The top end of a small brushless motor needs a cover that also carries the rear bearing and a sensor board. Datum: the motor can's top face, downward positive.

- Can: 54 mm bore, 57 mm outside.
- Bearing: 6 × 15 × 5 mm, from 1 to 6 mm down. It only steadies the rotor; the 6 mm shaft ends 5.5 mm above the datum.
- Sensor board: 38 mm across with an 11 mm hole, its face at 8 mm down, on two M2 screws on a 20.6 mm circle, in a line square to the leads' way out.
- Four M3 × 55 screws on a 46 mm circle hold cap and can. Their threads start 53 mm down and are 5.5 mm deep.
- Leads leave sideways through the can, 27 degrees round from one screw (counter-clockwise, seen from above), 6.5 mm down, in a grommet with a 12 mm flange inside.
- Indoor use, carried on the leg; five a year.

Bearing and can must share an axis, so the bearing seat and the 54 mm spigot are turned in one chucking. 6061 aluminium keeps it light.

The flange over the can is only 1 mm thick; the 5 mm deep spigot gives the cap its body. A 26 mm hub reaches down to 8 mm, where the sensor board seats. That leaves 1.8 mm between the bearing's seat and the board's M2 threads.

The tie screws' heads are sunk to 2.5 mm below the datum. A 55 mm screw then has 4.5 mm in its thread and does not reach the bottom.

A 14 mm wide slot from the hub outward clears the leads, and the grommet's flange by 1 mm on each side. It stops 1.5 mm below the cap's top, so the cover stays closed. That is 0.5 mm below the datum, where the flange's top edge just touches it; the rubber gives way. A closed 12 mm boss with a 7 mm blind hole covers the shaft's end. An open boss, 4 mm high, would leave 1.5 mm of the shaft bare, and that end spins beside the wearer's clothes and can catch hair or a loose thread. So the boss rises to 8 mm above the datum, and its hole ends flat at 6.5 mm, 1 mm clear of the shaft, which leaves a roof of 1.5 mm.

The model, in CadQuery:

```python
"""Motor cap. z runs upward; the can's top face, the brief's datum, is at z = 67."""

import math
import cadquery as cq

PLAY = 0.04
CAN_D = 57
CAN_BORE = 54
CAN_TOP = 67
TIE_CIRCLE, TIE_ANGLE, TIE_SEAT = 46, 15, 64.5  # four screws draw cap and can onto the mount
LID_BOTTOM, LID_TOP, LID_BOSS, LID_HUB, LID_HOLE = 62, 68, (12, 75), (26, 59), (7, 73.5)  # the hole is blind, and ends 1 mm above the shaft
REAR_BEARING, REAR_BEARING_Z = (6, 8.9, 15, 5), 61  # bore, over the inner ring, outside, width
BOARD_SCREW_R = 10.3
LEAD_ANGLE = 222
LEAD_SLOT = (14, 66.5)
COARSE = {1.6: 0.35, 2: 0.4, 3: 0.5, 4: 0.7, 5: 0.8, 6: 1}


def ring(diameter, count, start=0):
    return [(diameter / 2 * math.cos(a), diameter / 2 * math.sin(a)) for a in (math.radians(start + 360 * k / count) for k in range(count))]


TIES = ring(TIE_CIRCLE, 4, TIE_ANGLE)
BOARD_SCREWS = ring(2 * BOARD_SCREW_R, 2, LEAD_ANGLE + 90)


def chamfered(corners):
    """Corners (radius, z) as points; a third number chamfers that corner."""
    points = []
    for before, corner, after in zip(corners[-1:] + corners, corners, corners[1:] + corners[:1]):
        here = cq.Vector(corner[:2])
        points += [here + (cq.Vector(p[:2]) - here).normalized() * corner[2] for p in (before, after)] if corner[2:] else [here]
    return [(p.x, p.y) for p in points]


def tapped(places, size, depth):
    """Blind tapped holes up from the places, with the drilled length beyond the thread."""
    thread = places.circle(size / 2).extrude(depth)
    drilled = places.circle((size - COARSE[size]) / 2).extrude(depth + 2 * COARSE[size])
    return thread.union(drilled)


SPIGOT_R = (CAN_BORE - PLAY) / 2
LID_SEAT_TOP = REAR_BEARING_Z + REAR_BEARING[3]
LID_SEAT_R = (REAR_BEARING[2] - 0.01) / 2  # N7
LID = [(LID_SEAT_R, LID_HUB[1], 0.4), (LID_HUB[0] / 2, LID_HUB[1]), (LID_HUB[0] / 2, LID_BOTTOM), (SPIGOT_R, LID_BOTTOM, 0.5),
       (SPIGOT_R, CAN_TOP), (CAN_D / 2, CAN_TOP), (CAN_D / 2, LID_TOP, 0.3), (LID_BOSS[0] / 2, LID_TOP), (LID_BOSS[0] / 2, LID_BOSS[1], 0.5),
       (0, LID_BOSS[1]), (0, LID_HOLE[1]), (LID_HOLE[0] / 2, LID_HOLE[1]), (LID_HOLE[0] / 2, LID_SEAT_TOP + 0.5),
       (6, LID_SEAT_TOP + 0.5), (6, LID_SEAT_TOP), (LID_SEAT_R, LID_SEAT_TOP)]
BOARD_THREAD = 4.2


def lead_slot():
    """The way through the cap for the leads and their grommet."""
    start = LID_HUB[0] / 2 + 0.5
    return (
        cq.Workplane("XY")
        .box(CAN_D - start, LEAD_SLOT[0], LEAD_SLOT[1] - LID_BOTTOM, centered=(False, True, False))
        .edges("|Z and <X")
        .fillet(3.5)
        .translate((start, 0, LID_BOTTOM))
        .rotate((0, 0, 0), (0, 0, 1), LEAD_ANGLE)
    )


cap = (
    cq.Workplane("XZ")
    .polyline(chamfered(LID))
    .close()
    .revolve(360, (0, 0, 0), (0, 1, 0))
    .cut(lead_slot())
)
cap = (
    cap.copyWorkplane(cq.Workplane("XY", origin=(0, 0, LID_TOP)))
    .pushPoints(TIES)
    .cboreHole(3.4, 6, LID_TOP - TIE_SEAT)
)
board_places = cq.Workplane("XY", origin=(0, 0, LID_HUB[1])).pushPoints(BOARD_SCREWS)
cap = cap.cut(tapped(board_places, 2, BOARD_THREAD))

result = cap
```
